When the spray head of a pull-down tap is let go, a weight draws it back by its hose with about 6 N, and the sleeve in the spout's tip has to catch it, centre it and turn it the right way round. Take the top of the docked head's shell as z = 0, with z running into the spout. The spout's tube, 27 mm in bore and 30 mm outside, ends at z = 0.8 and has a 3.2 mm hole at the back at z = 13. It is straight only up to z = 3.8; from there it bends to the back, with a radius of 115 mm at its centre line. Head and hose end form one cone, 21 mm across at z = 3 and narrowing by 0.4 mm of diameter per mm up to z = 22. At the front the head carries a pointed key, 3 mm wide, reaching 11.4 mm from the axis and up to z = 6. An 11 mm hose and its 12.5 mm plug must pass. Wet; replaceable; 20,000 a year.

With only 6 N to bring the head home, the sleeve must be slippery and have no edges to catch on. I mould it in acetal.

Inside it copies the head's cone with 0.15 mm of play. The mouth flares to 24.6 mm to catch a head that arrives off centre. The throat is 12.9 mm: just wide enough for the plug, and narrow enough to hold the hose on the head's axis. A vee at the front, about 12 mm wide at the mouth and 3.3 mm at its end, guides the pointed key and so turns the head. It does this only for a head that arrives up to about 25° off, either way. Turned further, the key lands on the plain funnel and the head stops 3 to 5 mm short; the user then has to turn it by hand until it drops in, and the tap's instructions must say so.

The funnel's wall is much narrower than the tube higher up, so three ribs steady it there. They taper because the tube bends: the front one ends about 0.4 mm from the wall, where a straight one would jam. At the back, where there is no rib, a tongue carries a round catch that snaps into the 3.2 mm hole. Its sloped face lets it slide in, and it can be pressed back from outside to free the sleeve. A 0.8 mm rim stops against the tube's end and gives the head's shell a soft seat.

CAD program (FreeCAD, mm):

```python
"""Docking sleeve. A bell-mouthed funnel; its throat holds the hose on the head's axis."""

import FreeCAD as App
import Part
from FreeCAD import Vector
from math import radians, tan

TUBE_D = 30
DOCK_RIM = 0.8
TUBE_WALL = 1.5
DOCK_L, DOCK_D, DOCK_Z, DOCK_TAPER, DOCK_PLAY, DOCK_MOUTH = 24, 21, 3, 0.2, 0.15, 24.6  # one cone leads hose end and head home
CATCH_Z, CATCH_D, RAMP, KEY_W, KEY_R, KEY_Z = 13, 3, 18, 3, 11.4, 6


def dock_r(z):
    """The radius of the head's docking cone."""
    return DOCK_D / 2 - DOCK_TAPER * (z - DOCK_Z)


def polygon_face(points):
    """A flat face inside the closed polygon."""
    return Part.Face(Part.makePolygon(points + [points[0]]))


def turned(profile):
    """Revolves (radius, z) points about z."""
    face = polygon_face([Vector(x, 0, z) for x, z in profile])
    return face.revolve(Vector(0, 0, 0), Vector(0, 0, 1), 360)


def key_notch():
    """A vee in the dock's mouth that turns the head's key to the front."""
    half = KEY_W / 2 + 0.15
    outline = [(-half - 5, 0), (half + 5, 0), (half, KEY_Z - 1.5), (half, KEY_Z + 0.5), (-half, KEY_Z + 0.5), (-half, KEY_Z - 1.5)]
    notch = polygon_face([Vector(x, 0, z) for x, z in outline]).extrude(Vector(0, -TUBE_D, 0))
    return notch.common(turned([(0, 0), (KEY_R + 0.3, 0), (KEY_R + 0.2, KEY_Z + 0.5), (0, KEY_Z + 0.5)]))


r, throat = TUBE_D / 2 - TUBE_WALL - 0.15, dock_r(DOCK_L) + DOCK_PLAY

# three ribs steady it in the tube
ribs = Part.makeBox(TUBE_D, 1.5, DOCK_L, Vector(-TUBE_D / 2, -0.75, 0)).fuse(
    Part.makeBox(1.5, TUBE_D / 2, DOCK_L, Vector(-0.75, -TUBE_D / 2, 0))
)
# turned by 45 degrees, the seam of the cone lies between the ribs
rib_hull = turned([(0, 5), (r, 5), (r - 0.8, CATCH_Z + 3), (0, CATCH_Z + 3)])
rib_hull.rotate(Vector(0, 0, 0), Vector(0, 0, 1), 45)
sleeve = rib_hull.common(ribs)
sleeve = sleeve.fuse(
    turned([(0, 0), (r + 1, 0), (r + 1, DOCK_RIM), (r, DOCK_RIM), (r, 5), (r - 0.7, KEY_Z + 1.5), (dock_r(10) + 2, 10), (throat + 1.6, DOCK_L + 1), (0, DOCK_L + 1)])
)

# a tongue with a ramped catch
slit = Part.makeBox(7.4, TUBE_D, CATCH_Z, Vector(-7.4 / 2, 0, 3)).cut(
    Part.makeBox(5.4, TUBE_D, CATCH_Z, Vector(-5.4 / 2, 0, 2))
)
rise = CATCH_D * tan(radians(RAMP))
ramp_outline = [(-1, CATCH_Z - CATCH_D), (r + 0.65 + rise, CATCH_Z - CATCH_D), (r + 0.65 - rise, CATCH_Z + CATCH_D), (-1, CATCH_Z + CATCH_D)]
ramp = polygon_face([Vector(-CATCH_D, y, z) for y, z in ramp_outline]).extrude(Vector(2 * CATCH_D, 0, 0))
catch = Part.makeCylinder(CATCH_D / 2, r + 2, Vector(0, 0, CATCH_Z), Vector(0, 1, 0)).common(ramp)
sleeve = sleeve.cut(slit).fuse(catch)

sleeve = sleeve.cut(
    turned([(0, 0), (DOCK_MOUTH / 2, 0), (dock_r(1) + 0.35, 1), (dock_r(DOCK_Z) + DOCK_PLAY, DOCK_Z), (throat, DOCK_L), (throat + 0.6, DOCK_L + 1), (0, DOCK_L + 1)])
)
sleeve = sleeve.cut(key_notch())

result = sleeve.removeSplitter()
Part.show(result)
```
